Side-looking sonar arrays on an underwater vehicle need spacers that set their distance from the frame, and so their aim. The beam's outer face is the datum: the array's flat back stands 73 mm out from it, an M6 screw runs through each spacer from the array into the beam, and the foam skin between them has a 16 mm hole that must not touch the spacer as it shrinks at depth. An array of 3.2 kg stands on four spacers, the outer two 720 mm apart, and one of 1.5 kg on two, 260 mm apart; with lifts at 2 g that is 16 N each, in sea water to 3,000 m, and 24 spacers are used a year.

Length is what counts here. An error of 0.1 mm between the two posts of the short array turns its beam by 0.1 / 260, about 0.02 degrees. The ends also have to be square, because all posts of an array stand in one row and their faces alone stop it from tilting up or down.

So the post is plain drawn 6061-T6 tube, cut and then faced to 73 mm. Solid bar would need a long drilled hole for no gain. After facing it is anodised, since bare aluminium round a stainless screw corrodes in sea water.

The tube is 12 mm outside, which leaves 2 mm all round in the foam's hole. Its 7 mm bore passes the M6 screw. The wall has 75 mm² of metal, so even a 5 kN screw pull presses it with only 67 MPa. Against that clamping force, the array's 16 N is nothing.

The part in build123d (millimetres):

```python
"""Array post."""

from build123d import *

ON_BASE = (Align.CENTER, Align.CENTER, Align.MIN)
BEAM_T = 20
BEAM_Y = 123
FLANK_Y = BEAM_Y + BEAM_T / 2
ARRAY_BACK = 206
POST_D = 12
POST_BORE = 7
POST_L = ARRAY_BACK - FLANK_Y


def disc(d, z0, z1, mode=Mode.ADD):
    with Locations((0, 0, min(z0, z1))):
        Cylinder(d / 2, abs(z1 - z0), align=ON_BASE, mode=mode)


def bore(d, z0, z1):
    disc(d, z0, z1, Mode.SUBTRACT)


with BuildPart() as piece:
    disc(POST_D, 0, POST_L)
    bore(POST_BORE, 0, POST_L)

result = piece.part
```
